An inductive sensor looks through this cap, which closes the front of its metal barrel. Heights run from the barrel's front end, forward positive.

- Barrel: bore 9.8 mm, 6 mm deep, with its mouth chamfered to 10 mm; the nose is 10.5 mm across.
- Inside sits a ferrite core, 7.8 mm across and 3.8 mm long, its front edge chamfered 0.2 mm, with a 0.8 mm holder plate of the same width behind it. The core's front must lie no more than 1 mm behind the sensing face.
- The cap goes on last, over a core that may stand 0.5 mm off centre, and pushes it back to its place.
- Epoxy is then poured in from behind and must bond cap to barrel.
- The face may stand 0.5 mm proud at most.
- IP67, -25 to 70 C, metal chips.
- 100,000 a year.

The field must pass the face, so the cap is plastic: glass-filled PBT, injection moulded.

A rim 10.3 mm across and 0.3 mm thick stops on the barrel's end and fixes the depth. Behind it, a 9.82 mm land, 2.8 mm long, presses lightly into the 9.8 mm bore and centres the cap. The rest of the skirt is 9.7 mm across, which leaves a 0.05 mm film for the resin. The skirt ends 5.7 mm deep, clear of the bore's step.

The floor is 0.8 mm thick, so the core touching it lies 0.8 mm behind the face. The bore is 8.1 mm at the floor and opens with 0.5 degrees of draft. At its mouth a funnel widens to 9 mm, which gives 0.6 mm a side to gather an off-centre core. The cost is a skirt only 0.35 mm thick at its very end.

The model, in CadQuery:

```python
"""Sensing cap. Its origin is under the rim, on the barrel's nose."""

import cadquery as cq

length = 45
draft_angle, edge_break, corner_r = 0.5, 0.1, 0.2
glue_gap = 0.05
seat_tight = 0.02  # a light press centres the cap in the barrel
barrel_h = 44.7
seat_d = 9.8
cap_d, cap_rim = 10.3, length - barrel_h
cap_h, cap_floor, cap_bore, cap_land = 6, 0.8, 8.1, 2.8
funnel_d, funnel_l = 9, 0.7  # gathers the core

land, skirt, end = (seat_d + seat_tight) / 2, seat_d / 2 - glue_gap, cap_rim - cap_h
cap = (
    cq.Workplane("XZ")
    .polyline([(0, end), (skirt, end), (skirt, -cap_land - 2 * edge_break), (land, -cap_land), (land, 0),
               (cap_d / 2, 0), (cap_d / 2, cap_rim), (0, cap_rim)])
    .close()
    .revolve(360, (0, 0, 0), (0, 1, 0))
    .faces(">Z").edges().fillet(corner_r)
)
bore = (
    cq.Workplane("XY", origin=(0, 0, cap_rim - cap_floor))
    .workplane(invert=True)
    .circle(cap_bore / 2)
    .extrude(cap_h, taper=-draft_angle)
    .faces(">Z").edges().fillet(corner_r)
)
funnel = cq.Workplane(
    obj=cq.Solid.makeCone(funnel_d / 2, cap_bore / 2, funnel_l, pnt=cq.Vector(0, 0, end))
)

result = cap.cut(bore).cut(funnel)
```
